In two joints of a robot arm the cables run along the axis, through a motor shaft that spins at up to 4,300 rpm. A fixed guard has to keep them off it.

Requirements:

- The cable bundle is 17 mm across and twists inside the guard as the joint turns.
- The spinning shaft has a 24 mm bore.
- At the motor end the guard is glued into a cap, flush with the cap's outer face. The cap is bored to suit.
- At the other end it turns slowly in a plastic guide, whose socket starts 0.5 mm past the reducer's output face and ends 9.5 mm past it.
- From the cap's outer face to the output face is 145 mm in one joint and 140 mm in the other. One part should serve both.
- Dry and indoors, with no load but the cables' rubbing.
- 400 a year.

Between a 17 mm bundle and a 24 mm spinning bore there are 3.5 mm on each side for clearance, wall and clearance. A tube of 22 mm outside and 20 mm inside divides that into 1 mm to the shaft, 1 mm of wall and 1.5 mm round the cables.

That is a plain drawn tube, so the part is sawn from 6061-T6 aluminium and needs no turning. Aluminium stays straight at this wall and bonds well to the cap.

The saw leaves sharp edges and burrs, which would chafe the twisting cables and score the plastic guide. Both ends are therefore deburred with a hand tool and their edges broken by 0.3 mm, inside and out, which leaves 0.4 mm of the wall flat.

The length is 149 mm. In the longer joint the tube reaches 4 mm past the output face, and 3.5 mm of that is in the guide. In the shorter one it reaches 9 mm and stops 0.5 mm before the bottom of the socket. One length therefore fits both, and only about 0.5 mm remains for errors in length and seating.

CAD program (CadQuery, mm):

```python
"""Large cable sleeve."""

import cadquery as cq

SLEEVE = 22
SLEEVE_WALL = 1
SLEEVE_EDGE = 0.3  # broken off the sawn ends, for the cables and the guide
SLEEVE_LONG = 149

result = (
    cq.Workplane("XY")
    .circle(SLEEVE / 2)
    .circle(SLEEVE / 2 - SLEEVE_WALL)
    .extrude(-SLEEVE_LONG)
    .edges("%CIRCLE")
    .chamfer(SLEEVE_EDGE)  # both ends, inside and out
)
```
